At a robot's rear, a dock presses 85 N on two copper contacts and feeds 40 A through them; this part holds them and closes the body. Heights are from the floor, other sizes from the middle of the chassis plate's rear edge, 3 mm thick and centred 62.5 mm up. The contact faces are 27 mm behind the edge, 20 x 12 mm, centred 16 mm to either side and 62 mm up. Their 14 x 2 mm tails run forward at 50 mm height to M5 terminals 11 mm behind the edge, with a third terminal 46 mm left for a fuse. The body's opening is 67 mm wide at the bottom and 70.5 mm near the top, from 43.5 to 77.5 mm up, in a curved 2.5 mm wall whose outside is about 36.5 mm behind the edge in the middle. Two chassis tabs, 9 mm behind the edge, have 3.8 mm holes 41 mm to either side, 78 mm up. A 70 x 14 mm stick-on antenna needs a flat place away from metal. 4,000 a year.

The piece must insulate, resist fire at 40 A and hold several metal parts in exact places. That calls for a moulding in flame-retardant PC-ABS V0.

A 66 x 33 mm recess with 2 mm walls stands in the body's opening, with a gap at each side that grows from about 0.5 mm at the bottom to about 2 mm near the top. Its back plate, 116 x 60 mm, is larger than the opening and closes it from inside. The plate rises to 102 mm, which gives the antenna its flat place. A barrier between the contacts stands 6 mm proud of their faces, so a loose metal strip cannot easily bridge them.

The dock's push should not hang on two small screws. A cross of ribs behind the plate runs to the chassis edge. The level rib, 52 x 1.6 mm, bears on that edge with 85 / 83, about 1 MPa.

Each tail sits in a slot that grips it, with a trap above for an M5 nut, so one hex key from below tightens a terminal. Two bosses take tapping screws through the chassis tabs. The recess walls have 1° of draft, the ribs and nut traps 0.6°, and all draw along the robot without slides.

The part in FreeCAD (millimetres):

```python
"""Charge port. The origin is on the floor under the robot's middle; the chassis plate's rear edge is at x = -190."""

import FreeCAD as App
import Part
from FreeCAD import Vector
from math import cos, radians, sin, tan

SIDES = (1, -1)  # left, right; x points forward
BODY_PLAN = (231, 270, 178, 1500, 65)
BODY_PLAN_Z = 40
SHELL_DRAFT = 1.5
WALL = 2.5
SEAM_GAP = 0.5
TUB_TOP, TUB_DRAFT = 80, 1
PORT_W, PORT_Z, PORT_BACK_X, PORT_WALL = 66, (44, 77), -215, 2
PORT_PLATE, PORT_PLATE_Z, PORT_SCREW_Y, PORT_SCREW_Z = (116, 60), 72, 41, 78
PORT_INSIDE_X = PORT_BACK_X + WALL
CONTACT_W = 20
CONTACT_T = 2
CONTACT_Y = 16
BARRIER_H = 8
TAIL_W = 14
TAIL_Z = 50
TERMINAL_X = -201
TERMINAL_NUT_AF = 8
TERMINAL_NUT_H = 4.7
FUSE_PITCH = 30
TERMINALS = [(TERMINAL_X, y) for y in (CONTACT_Y, -CONTACT_Y, CONTACT_Y + FUSE_PITCH)]  # plus, minus, the fuse's far end
RIB_T = 1.6
DECK_Z, DECK_T = 61, 3
DECK = [(190, 80), (168, 105), (146, 110), (132, 155), (-132, 155), (-146, 110), (-168, 105), (-190, 80)]  # left half
REAR_TAB_X = -199


def polar(centre, radius, angle):
    return centre[0] + radius * cos(radians(angle)), centre[1] + radius * sin(radians(angle))


def slope(angle):
    return tan(radians(angle))


def tub_body(top=TUB_TOP):
    """The round rear end of the body's lower half, the tub, as a solid; its rim nests in the upper half. The recess is trimmed to it."""
    length, end_r = BODY_PLAN[:2]
    rim = WALL + SEAM_GAP + (TUB_TOP - BODY_PLAN_Z) * slope(SHELL_DRAFT)
    r0, r1 = (end_r - rim - (TUB_TOP - z) * slope(TUB_DRAFT) for z in (0, top))
    return Part.makeCone(r0, r1, top, Vector(end_r - length, 0, 0))


def peg(y, z, x0, x1, d, draft):
    """A drafted round boss or pin along x: d across at x0, and growing toward x1 by the draft."""
    length = abs(x1 - x0)
    return Part.makeCone(d / 2, d / 2 + length * slope(draft), length, Vector(x0, y, z), Vector(x1 - x0, 0, 0))


def rounded_rectangle(x, y, z, length, width, radius):
    """A rounded outline across x, with its length along y and its width along z."""
    dy, dz = length / 2 - radius, width / 2 - radius
    corners = []
    for start, sy, sz in ((0, 1, 1), (90, -1, 1), (180, -1, -1), (270, 1, -1)):
        centre = (y + sy * dy, z + sz * dz)
        corners.append([Vector(x, *polar(centre, radius, start + a)) for a in (0, 45, 90)])
    edges = []
    for corner, following in zip(corners, corners[1:] + corners[:1]):
        edges.append(Part.Arc(*corner).toShape())
        edges.append(Part.makeLine(corner[2], following[0]))
    return Part.Wire(edges)


def drafted_block(origin, length, width, radius, height, draft):
    """A rounded block that stands across x at the origin and grows by the draft."""
    x, y, z = origin
    outlines = []
    for h in (0, height):
        grown = abs(h) * slope(draft)
        outlines.append(rounded_rectangle(x + h, y, z, length + 2 * grown, width + 2 * grown, radius + grown))
    return Part.makeLoft(outlines, True, True)


height, depth = PORT_Z[1] - PORT_Z[0], 14
mouth = (PORT_BACK_X - depth, 0, sum(PORT_Z) / 2)
deck_edge, tail_top, trap_x = DECK[-1][0], TAIL_Z + CONTACT_T, TERMINAL_X + 3

port = drafted_block(mouth, PORT_W, height, 4, depth, 1)
port = port.cut(drafted_block(mouth, PORT_W - 2 * PORT_WALL, height - 2 * PORT_WALL, 2.5, depth, -1))
port = port.common(tub_body(90))
plate = Part.Face(rounded_rectangle(PORT_BACK_X, 0, PORT_PLATE_Z, *PORT_PLATE, 5)).extrude(Vector(WALL, 0, 0))
port = port.fuse(plate).removeSplitter()

# barrier between the contacts, 6 proud of their faces
barrier = drafted_block((PORT_BACK_X - BARRIER_H, 0, sum(PORT_Z) / 2), 2, height - 10, 0.6, BARRIER_H, 1.5)
port = port.fuse(barrier).removeSplitter()

# a cross of ribs parts the terminals, and takes the dock's push to the edge of the chassis plate
for size, z in (((2 * CONTACT_Y + CONTACT_W, RIB_T), DECK_Z + DECK_T / 2), ((RIB_T, height), sum(PORT_Z) / 2)):
    rib = drafted_block((deck_edge, 0, z), *size, 0.5, PORT_INSIDE_X - deck_edge, 0.6)
    port = port.fuse(rib).removeSplitter()

# for each terminal a trap for its nut, a ledge, and a slot that grips its tail
for _, y in TERMINALS:
    trap = drafted_block((trap_x, y, tail_top + 5.4), TERMINAL_NUT_AF + 4, 10.2, 0.5, PORT_INSIDE_X - trap_x, 0.6)
    port = port.fuse(trap).removeSplitter()
    port = port.cut(drafted_block((trap_x, y, tail_top + 4), TERMINAL_NUT_AF - 2, 9, 0.5, PORT_INSIDE_X - trap_x, -0.6))
    port = port.cut(drafted_block((trap_x, y, tail_top), TERMINAL_NUT_AF + 0.2, 2 * TERMINAL_NUT_H + 0.2, 0.15, -6, -0.6))
    ledge = drafted_block((PORT_INSIDE_X, y, TAIL_Z - PORT_WALL / 2), TAIL_W, PORT_WALL, 0.5, 3, -1)
    port = port.fuse(ledge).removeSplitter()
    profile = [(PORT_BACK_X, TAIL_Z), (PORT_INSIDE_X, TAIL_Z), (PORT_INSIDE_X, tail_top),
               (PORT_BACK_X + 1.2, tail_top), (PORT_BACK_X, tail_top + 1.2)]
    points = [Vector(px, y - TAIL_W / 2, pz) for px, pz in profile]
    slot = Part.Face(Part.makePolygon(points + points[:1])).extrude(Vector(0, TAIL_W, 0))
    port = port.cut(slot)

# screw bosses
for s in SIDES:
    boss = peg(s * PORT_SCREW_Y, PORT_SCREW_Z, REAR_TAB_X, PORT_BACK_X + 1, 6.5, 1)
    port = port.fuse(boss).removeSplitter()
    port = port.cut(peg(s * PORT_SCREW_Y, PORT_SCREW_Z, PORT_INSIDE_X + 1, REAR_TAB_X + 1, 2.15, 0.5))

result = port.removeSplitter()
Part.show(result)
```
